A thin ball bearing sits in a plastic seat and must not lift when someone pushes on the mast above it. Design the part that holds its outer ring down; 1,200 are needed each year.

Datum: bearing axis, top of the plastic seat z = 0.

- Bearing: 52 mm outside. Its outer ring is flat from 49 mm diameter outward and stands 0.3 mm above the seat, more or less with tolerance. It must be clamped in every case.
- Inside 49 mm are the shield and the turning inner ring; do not touch them.
- Three 2.5 mm screws with 4.8 mm heads, on a 61 mm circle, 120 degrees apart, pass through a plastic flange whose top is at z = 0; it must be held down too.
- An upright lip surrounds the flange at radius 33.3 mm.
- A turning cover passes at z = 4.3; inside radius 26.2 mm its catches and a cable tie hang lower, down to z = 2.3. Screw heads are 2.1 mm high.
- Load: 4 N m of overturning on the bearing.

The 0.3 mm step is the point. A stiff plate would rest on the bearing and leave the flange loose. A thin ring that the screws pull down into a slight dish holds both. The overturning moment lifts one side with about 4 N m / 52 mm = 77 N.

I use 301 spring strip, 0.8 mm thick, for its high yield; whether the ring springs back flat is to be checked on first parts. With the screw heads it reaches 2.9 mm, clear of the cover at 4.3. The catches and the tie pass inside the heads, which begin at radius 28.1 mm, and over the ring's raised inner edge, which reaches about 1.2 mm.

The bore is 49 mm, so it covers the outer ring's flat and nothing inside it. The outside is 66 mm, 0.3 mm short of the lip, which leaves 1.1 mm of metal outside the 2.8 mm screw holes. The part is flat, so laser cutting makes it complete; tumbling takes the burr off.

The model, in FreeCAD:

```python
"""Retainer. Drawn flat; its screws dish it over the bearing's outer ring"""

import FreeCAD as App
import Part
from FreeCAD import Vector
from math import cos, radians, sin

CLEAR_D = 2.8
OUTER_LAND_D = 49
RETAINER_T, RETAINER_R, RETAINER_CIRCLE = 0.8, 33, 61
RETAINER_HOLES = [(RETAINER_CIRCLE / 2 * cos(radians(a)), RETAINER_CIRCLE / 2 * sin(radians(a))) for a in (30, 150, 270)]

ring = Part.makeCylinder(RETAINER_R, RETAINER_T)
ring = ring.cut(Part.makeCylinder(OUTER_LAND_D / 2, RETAINER_T))
for x, y in RETAINER_HOLES:
    ring = ring.cut(Part.makeCylinder(CLEAR_D / 2, RETAINER_T, Vector(x, y, 0)))

result = ring
Part.show(result)
```
